Two thousand times a year, a porthole's inward-opening lid has to be hung from a 3 mm steel plate on a cabin wall, in salt air, on a 7 mm pin, 84 mm long and pressed fast at one end, whose axis lies 14 mm above the plate. The lid's barrel, 55.4 mm long and centred on the pin, turns 180 degrees and must then be stopped on a flat that lies 11.5 mm from the axis; the plate has two 6.2 mm holes, 70 mm apart, straight under the axis, and its round edge (135 mm radius) passes 13 mm beyond the axis at the middle, with the lid's skirt 7.5 mm on the other side. Clamping pulls the pin away from the plate with 1,250 N, and someone may lean on the open lid with 50 N, 236 mm from the pin.

Two ears must stay in line, and a stop must bear hard on the plate. One investment casting in stainless steel 316 gives both, with a 2 mm bridge joining the ears.

The ears are 14 mm wide and stand 56 mm apart, which leaves the barrel 0.3 mm at each end. They are 12 mm deep and rounded about the pin, with 2.5 mm of metal beside the hole. Clamping loads that section with 625 N / (2 × 2.5 × 14 mm²) = 9 MPa.

Behind the bridge stand two toes, 2.5 mm high, where the barrel's flat arrives at 180 degrees. Leaning on the lid puts 50 × 236 / 7 = 1,690 N on them, but they lie on the plate and are only pressed. The pin then pulls on the ears with 1,690 − 50 = 1,640 N, which makes 12 MPa.

Two 6 mm pegs fit the plate's holes and locate the casting for welding. The bore is drilled through both ears afterwards, and a 9 mm countersink leads the pin in.

CAD program (FreeCAD, mm):

```python
"""Hinge base."""

import FreeCAD as App
import Part
from FreeCAD import Vector

PEG_D = 6
PEG_L = 2
PIVOT_H = 14
HINGE_L, EAR_L, EAR_R, BRIDGE_H, EDGE_R = 84, 14, 6, 2, 0.8
TOE_X, TOE_Y, TOE_L, TOE_W, TOE_H = 26, 7, 10, 4, 2.5  # the lid's stops, behind the ears
PIN_D = 7
PIN_SINK = 9
HINGE_PEGS = [(side * (HINGE_L - EAR_L) / 2, 0) for side in (-1, 1)]
drilled = True


def edges_along(shape, axis):
    return [e for e in shape.Edges if abs(e.tangentAt(e.FirstParameter).dot(axis)) > 0.999]


x0 = -HINGE_L / 2
foot_l, foot_r = Vector(x0, -EAR_R, 0), Vector(x0, EAR_R, 0)
top_l, top_r = Vector(x0, -EAR_R, PIVOT_H), Vector(x0, EAR_R, PIVOT_H)
profile = Part.Wire([
    Part.LineSegment(foot_l, foot_r).toShape(),
    Part.LineSegment(foot_r, top_r).toShape(),
    Part.Arc(top_r, Vector(x0, 0, PIVOT_H + EAR_R), top_l).toShape(),
    Part.LineSegment(top_l, foot_l).toShape(),
])
base = Part.Face(profile).extrude(Vector(HINGE_L, 0, 0))

gap_l = HINGE_L - 2 * EAR_L
gap = Part.makeBox(gap_l, 2 * EAR_R, 2 * PIVOT_H, Vector(-gap_l / 2, -EAR_R, BRIDGE_H))
gap = gap.makeFillet(EDGE_R, edges_along(gap, Vector(0, 1, 0)))
base = base.cut(gap)

# outer end faces, all round except along the bottom
end_edges = [
    e for e in base.Edges
    if abs(abs(e.CenterOfMass.x) - HINGE_L / 2) < 1e-4 and e.CenterOfMass.z > 1e-4
]
base = base.makeFillet(EDGE_R, end_edges)

toes = []
for x in (-TOE_X, TOE_X):
    toe = Part.makeBox(TOE_L, TOE_W, TOE_H, Vector(x - TOE_L / 2, TOE_Y - TOE_W / 2, 0))
    toes.append(toe.makeFillet(EDGE_R, edges_along(toe, Vector(0, 0, 1))))
pegs = [Part.makeCylinder(PEG_D / 2, PEG_L, Vector(x, y, -PEG_L)) for x, y in HINGE_PEGS]
base = base.multiFuse(toes + pegs).removeSplitter()

if drilled:
    mouth = Vector(HINGE_L / 2, 0, PIVOT_H)
    inward = Vector(-1, 0, 0)
    pin = Part.makeCylinder(PIN_D / 2, HINGE_L, mouth, inward)
    sink = Part.makeCone(PIN_SINK / 2, 0, PIN_SINK / 2, mouth, inward)  # 90 degrees
    base = base.cut(pin).cut(sink)

result = base
Part.show(result)
```
